On the right side of a mower, something must carry the edges of the covers and stop stones that the blades throw. All x are outboard of the mower's middle, y rearward of the drive axle, z above ground.

The aluminium frame offers a front beam (y -432 to -402, ending at x 470), the upper edge of a side plate (x 240 to 246), both with tops at z 153, and a cross tube (y -211 to -186, z 115 to 140, reaching x 520). Covers seat at z 156. They are held by M6 at x 441, y -390, where a handle post also pulls up with 120 N; M4 at x 460, y -270; and M5 at x 445, y -178.

The outer cutter's guard moves out to x 470.3. The blades are set from z 10 to 75, and the guard closes only their rear half. Stones of 10 g leave at 31 m/s and must be caught from y -380 to -215, down to the lowest blades. Wet service; 150 a year.

One folded sheet can be both shelf and shield. I cut it from 3.04 mm 5052, which folds and welds to the frame, and fold the shield down. A separate shield would need its own seam along the shelf.

The shelf lies on the beam at z 153, so its upper face meets the covers at z 156. A 16 mm arm runs inboard to the side plate and ties the rear end.

The shield reaches from y -385 to the cross tube at y -211, where it is welded, and hangs down to z 47.5. Its inner face is at x 475, 4.7 mm outside the guard. A 10 g stone brings 0.5 × 0.01 × 31² = 4.8 J, which may dent the sheet.

The sheet alone ends too high. With the blades at z 40, a stone that flies level passes 7.5 mm under it, and with the blades at z 10, 37.5 mm under it. So a row of four 4.9 mm holes at z 65 takes rivets that hold a flap of 5 mm fabric-reinforced rubber on the shield's outer face, over its whole length and down to z 5. The flap is a piece of its own, 174 × 75 mm, which the mower's parts list still needs. Its rivets are set from inside before the cutters go in, with wide washers on the rubber. The rivet heads inside may stand 2 mm high, which leaves the guard 2.7 mm. The flap is still to be tried with thrown stones at the lowest cut, and in turns on the spot, where the turf must not push it in to the blades.

The sheet is thin for threads, so holes of 8.7, 5.4 and 6.4 mm take clinch nuts for the M6, M4 and M5 screws.

The model, in CadQuery:

```python
"""Right sill."""

import math
import cadquery as cq

SIDES = (-1, 1)
T3 = 3.04
T6 = 6.35
CLINCH_HOLE = {4: 5.4, 5: 6.4, 6: 8.7}
SILL_Z = 156
DECK_Z = 252
SHELL_FLANGE = [(371, -432, 40), (468, -343, 60), (468, -185, 90), (258, -185, 16), (258, -68, 70), (150, -16, 48), (150, 190, 64)]
SHELL_SCREWS = [(460, -270, SILL_Z), (143, 100, DECK_Z)]
STRIP_Y = -417
APRON_X = 401
WING_SCREW = (445, -178)
FRONT_POSTS = ((347, -461), (441, -390))
BEAM = (30, 40, 3)
BEAM_TOP = SILL_Z - T3
BEAM_Y = (STRIP_Y - BEAM[0] / 2, STRIP_Y + BEAM[0] / 2)
REAR_BEAM = (25, 2)
REAR_BEAM_AT = (-198.5, 127.5)
REAR_BEAM_Y = [REAR_BEAM_AT[0] + s * REAR_BEAM[0] / 2 for s in SIDES]
SIDE_X = 246
DEFLECTOR_X, DEFLECTOR_Y, DEFLECTOR_LOW = 478, (-385, REAR_BEAM_Y[0] + 4), 47.5
FLAP_HOLE, FLAP_HOLE_Z, FLAP_HOLE_Y = 4.9, 65, (-370, -322, -274, -226)  # for the rivets of the rubber flap


def outline(workplane, corners):
    """A closed wire through corners (u, v) or (u, v, radius); the first corner is sharp."""
    spots = [cq.Vector(*c[:2]) for c in corners]
    sketch = workplane.moveTo(*corners[0][:2])
    for corner, a, b, c in zip(corners[1:], spots, spots[1:], spots[2:] + spots[:1]):
        if len(corner) == 2:
            sketch = sketch.lineTo(b.x, b.y)
            continue
        r = corner[2]
        u, v = (b - a).normalized(), (c - b).normalized()
        half = u.getAngle(v) / 2
        start = b - u * (r * math.tan(half))
        middle = b + (v - u).normalized() * (r / math.cos(half) - r)
        end = b + v * (r * math.tan(half))
        sketch = sketch.lineTo(start.x, start.y).threePointArc((middle.x, middle.y), (end.x, end.y))
    return sketch.close()


SILL_NUTS = {FRONT_POSTS[1]: 6, WING_SCREW: 5, SHELL_SCREWS[0][:2]: 4}


def make_left_sill():
    """Carries the shell's side and the wing; its flange is the blade deflector."""
    x, (y0, y1), back = DEFLECTOR_X - T3 - 4, DEFLECTOR_Y, SHELL_FLANGE[2][1]
    plan = [(APRON_X + 2, BEAM_Y[0] + 4), (x - 5, BEAM_Y[0] + 4), (x, BEAM_Y[1], 20), (x, y1), (x + 4, y1 + 8, 3), (x + 4, back + 17, 12), (400, back + 17, 10), (380, back - 1, 10),
            (SIDE_X - T6 / 2, back - 1), (SIDE_X - T6 / 2, back - 17), (400, back - 17, 20), (438, -250, 30), (438, -345, 30), (APRON_X + 2, -385, 10)]
    sill = outline(cq.Workplane("XY", origin=(0, 0, BEAM_TOP)), plan).extrude(T3)

    section = [(DEFLECTOR_X, DEFLECTOR_LOW), (DEFLECTOR_X, SILL_Z, 4 + T3), (x - 10, SILL_Z),
               (x - 10, SILL_Z - T3), (DEFLECTOR_X - T3, SILL_Z - T3, 4), (DEFLECTOR_X - T3, DEFLECTOR_LOW)]
    deflector = outline(cq.Workplane("XZ", origin=(0, y1 - 4, 0)), section).extrude(y1 - y0 - 4)
    sill = sill.union(deflector)

    for spot, d in SILL_NUTS.items():
        hole = cq.Workplane("XY", origin=(*spot, SILL_Z)).circle(CLINCH_HOLE[d] / 2).extrude(1.5 * T3, both=True)
        sill = sill.cut(hole)
    flap_holes = (
        cq.Workplane("YZ", origin=(DEFLECTOR_X, 0, 0))
        .pushPoints([(y, FLAP_HOLE_Z) for y in FLAP_HOLE_Y])
        .circle(FLAP_HOLE / 2)
        .extrude(1.5 * T3, both=True)
    )
    return sill.cut(flap_holes)


result = make_left_sill().mirror("YZ")
```
